Two of these, one at each end, hold a mains strip to the posts of a 19 inch rack, so 40,000 are needed a year. Measured outwards from the case's end wall, the post begins at 3 mm, its holes for screws up to M6 lie at 10.55 mm, at mid-height and 15.875 mm above and below, and the front must end at 19.3 mm, level with the case's front and no higher than 43.65 mm with its coating. The end wall has M3 threads 11 and 26 mm behind the front, 11 mm above and below mid-height, and a pull on the cord drags the nearer ear away from its post with 142 N.

An angle of 1.5 mm DC01 steel joins the end wall to the post. It is slotted, countersunk and folded in a progressive die, then tumbled and powder coated. It is symmetric about mid-height, so the same piece turned over fits the other end.

The leg lies in the 3 mm between case and post. Its four M3 heads sink flush, so it uses only 1.5 mm of that gap. It runs 33 mm back to take both rows of screws.

Three slots, 7 mm high and 13 mm long, let an M6 screw sit up to 3.5 mm to either side.

The pull bends the front where it meets the fold, 8.25 mm from the post's screws. On the full 43.5 mm height that gives 142 × 8.25 / 16.3 = 72 MPa, about half of what DC01 stands at least. Free corners are rounded to 3 mm for the hands that carry the strip.

The part in OpenSCAD (millimetres):

```openscad
// Rack ear.

$fn = 96;

LENGTH = 444;
HEIGHT = 43.5;
// The sink to ISO 15065, for a flush head; the hole wider than its 3.4, for M3 screws with undercut heads, as a full head is deeper than the sheet
SINK_D = 6.3;
SINK_HOLE = 4.6;
RACK_W = 482.6;
RACK_HOLES_W = 465.1;
RACK_HOLE_PITCH = 31.75 / 2;
EAR_T = 1.5;
EAR_R = 0.8;
EAR_LEG = 33;
EAR_CORNER = 3;
EAR_W = (RACK_W - LENGTH) / 2;
SLOT_X = (RACK_HOLES_W - LENGTH) / 2;
SLOT_L = 13;
SLOT_W = 7;
EAR_SCREWS = [for (y = [-11, -26], z = [-11, 11]) [y, z]];  // flush, to pass the posts

eps = 0.01;

// Bent sheet, with inside radius EAR_R; its legs run long, for the outline to trim
module sheet() {
    module inside() {
        translate([EAR_T + EAR_R, -EAR_T - EAR_R - EAR_LEG])
            square([EAR_W, EAR_LEG]);
    }

    linear_extrude(HEIGHT + 2 * eps, center = true)
        difference() {
            offset(r = EAR_R + EAR_T) inside();
            offset(r = EAR_R) inside();
        }
}

// The corners of the stamped outline, for a leg along +x
module outline(length) {
    rotate([90, 0, 0])
        linear_extrude(2 * EAR_LEG + 1, center = true)
            hull() {
                translate([-eps, -HEIGHT / 2])
                    square([eps, HEIGHT]);
                for (side = [-1, 1])
                    translate([length - EAR_CORNER, side * (HEIGHT / 2 - EAR_CORNER)])
                        circle(r = EAR_CORNER);
            }
}

module slots() {
    for (i = [-1:1])
        translate([SLOT_X, eps, i * RACK_HOLE_PITCH])
            rotate([90, 0, 0])
                linear_extrude(EAR_T + 2 * eps)
                    hull()
                        for (side = [-1, 1])
                            translate([side * (SLOT_L - SLOT_W) / 2, 0])
                                circle(d = SLOT_W);
}

// Countersunk at 90 degrees, down from z = 0
module screw_hole() {
    translate([0, 0, -EAR_T - eps])
        cylinder(d = SINK_HOLE, h = EAR_T + 2 * eps);
    translate([0, 0, -SINK_D / 2])
        cylinder(r1 = 0, r2 = SINK_D / 2 + eps, h = SINK_D / 2 + eps);
}

difference() {
    intersection() {
        sheet();
        outline(EAR_W);
        rotate([0, 0, -90]) outline(EAR_LEG);
    }

    slots();

    for (p = EAR_SCREWS)
        translate([EAR_T, p[0], p[1]])
            rotate([0, 90, 0])
                screw_hole();
}
```
